Plate on our laser cutter lies on rows of supports, 20 to a machine, 80 apart. The beam wears them, so they must lift out by hand and be cheap: 1600 a year plus spares.

Datum: y from the machine's front face, z from the floor. Each stands in four notched plates at y = 133, 910, 1710 and 2487. The notches are 2.4 wide, from z = 675 up to 695. End faces at y = 130 and 2490 limit the length. Loose slag roofs at y = 910 and 1710 have slots 4 wide for it.

For thin sheet, grating panels lie on the same supports. Their rims rest at z = 725. At y = 914 and 1712 two rims, each 3 thick, stand side by side. The cells' underside is at z = 740. With the panels out, plate from 2 mm lies on the supports, and the nozzle comes down to z = 741 at most.

Load: 575 kg spread over all twenty.

Two heights are wanted: rims at 725, plate just under 740. A toothed strip gives both. The body is 50 mm high, from the notch floor to z = 725. Points 14.5 mm high stand on it and end at 739.5, so they clear the cells by 0.5 mm and hold 2 mm plate within the nozzle's reach.

The points taper from 11 to 2 mm, so little metal touches the plate or meets the beam. At 21 mm pitch they leave gaps of 10 mm. The row is shifted 3 mm off the middle, which puts a gap under each pair of rims. As drawn, that holds one way round only: turned end for end, it has points under the rims and lifts a panel by about 13 mm, and nothing on it shows which end is the front. Before it is made, the row must be centred, with 111 points, and the two points 399 mm from the middle left out; the gaps of 31 mm there clear the rims either way round.

It is laser-cut from 2 mm S235 and blackened. Thickness leaves 0.4 mm of play in the notches, and 2358 mm of length leaves 1 mm at each end. It lifts straight out.

Each carries 28.75 kg over three spans. That is 94 N on 800 mm, 9.4 N m, and about 11 MPa in the 2 x 50 mm body.

CAD program (build123d, mm):

```python
"""Slat. The panels' rims lie between its points, on z = 0, which is 725 above the floor; y = 0 is 1310 behind the machine's front face."""

from build123d import *

TILE = 800
BEARER_W = 40
SLAT_T = 2
SLAT_H = 50
POINT_PITCH, POINT_FOOT, POINT_TIP, POINT_H = 21, 11, 2, 14.5  # the slats' points stand just under the cells; plate is cut lying on them, with the panels lifted out
SLAT_L = 3 * TILE - BEARER_W - 2
SLAT_POINTS = SLAT_L // POINT_PITCH
TILE_L = TILE - 2
POINT_SHIFT = 3 * (TILE - TILE_L) / 2  # a gap between two points lies under each seam

with BuildPart() as part:
    with BuildSketch(Plane.YZ):
        Rectangle(SLAT_L, SLAT_H, align=(Align.CENTER, Align.MAX))
        with Locations((POINT_SHIFT, 0)), GridLocations(POINT_PITCH, 0, SLAT_POINTS, 1):
            Polygon((-POINT_FOOT / 2, 0), (POINT_FOOT / 2, 0), (POINT_TIP / 2, POINT_H), (-POINT_TIP / 2, POINT_H), align=None)
    extrude(amount=SLAT_T / 2, both=True)

result = part.part
```
